- Holds the upper end of a fixed 5 mm axle in a curved steel tube. Datum: the tube's inner side, facing the rings; outward is positive.
- The tube is 12 mm across with a 1.5 mm wall, and a 7 mm hole crosses both walls.
- The axle arrives from the ring side and has an M5 thread at its end. It must be held against turning and endways movement, and still unscrew.
- A knob with a 7 mm neck is tightened down the axle from outside, to about 0.3 N·m. It must not squeeze the tube.
- The nearest ring's hub ends at −6 mm and needs 0.5 to 1 mm of free play.
- The tube is closed at both ends and gets red hot during making; its air must escape.
- 200 a year.

Since the axle has to unscrew and the knob must not squeeze the tube, one turned piece of S235 does both jobs: it is the nut for the axle and the seat for the knob.

- **Spigot:** 6.9 mm across, brazed through both walls. It ends level with the tube's outside, so the knob's neck bears on it.
- **Collar:** 8 mm across and 5.15 mm long. It seats on the tube's inner side over 0.05 mm of braze, and leaves 0.8 mm of play to the ring's hub.
- **Thread:** M5 over the outer 6 mm only. The rest is bored 5.2 mm with a lead-in, so the axle finds its way to the thread.
- **Wall:** 0.95 mm beside the thread, and 0.45 mm at the rounded outer end. Tightening gives roughly 300 N over 7.7 mm² there, about 40 MPa.
- **Vent:** a 3 mm cross hole, inside the tube and clear of the thread, lets the hot air out through the bore.

The part in CadQuery (millimetres):

```python
"""Upper bush. z = 0 is the collar's shoulder, 0.05 mm to the ring side of the datum; z points outward."""

import cadquery as cq

JOINT_GAP = 0.1  # for braze and solder
VENT_D = 3  # lets air out of the tube while it is brazed
RING_R, RING_PITCH, BAND_W = 155, 13, 9
BOSS_D, BOSS_INSET, BOSS_EDGE_R = 8, 1.2, 0.5
BORE = 5.2
LEAD_IN = 0.3
BOSS_GAP = 0.8
MERIDIAN_R, TUBE_D = 169, 12
BUSH_HOLE, BUSH_VENT_Z = 7, 3.5
ROD_D = 5
BUSH_THREAD = 6
BOSS_L = RING_PITCH - BOSS_GAP
STACK_OUT = RING_R - BAND_W - BOSS_INSET + BOSS_L
TUBE_IN, TUBE_OUT = MERIDIAN_R - TUBE_D / 2, MERIDIAN_R + TUBE_D / 2
BUSH_SEAT = TUBE_IN - JOINT_GAP / 2
BUSH_SPIGOT = TUBE_OUT - BUSH_SEAT
BUSH_COLLAR = BUSH_SEAT - STACK_OUT - BOSS_GAP
SPIGOT_R = (BUSH_HOLE - JOINT_GAP) / 2
thread_l = BUSH_THREAD

vent = (
    cq.Workplane("XZ", origin=(0, 0, BUSH_VENT_Z))
    .circle(VENT_D / 2)
    .extrude(BOSS_D / 2, both=True)
)

bush = (
    cq.Workplane("XY")
    .circle(BOSS_D / 2)
    .extrude(-BUSH_COLLAR)
    .union(cq.Workplane("XY").circle(SPIGOT_R).extrude(BUSH_SPIGOT))
    .faces("<Z or >Z")
    .edges()
    .fillet(BOSS_EDGE_R)
    .faces(">Z")
    .workplane()
    .hole(ROD_D)
    .faces("<Z")
    .workplane()
    .cskHole(BORE, BORE + 2 * LEAD_IN, 90, depth=BUSH_COLLAR + BUSH_SPIGOT - thread_l)
    .cut(vent)
)

result = bush
```
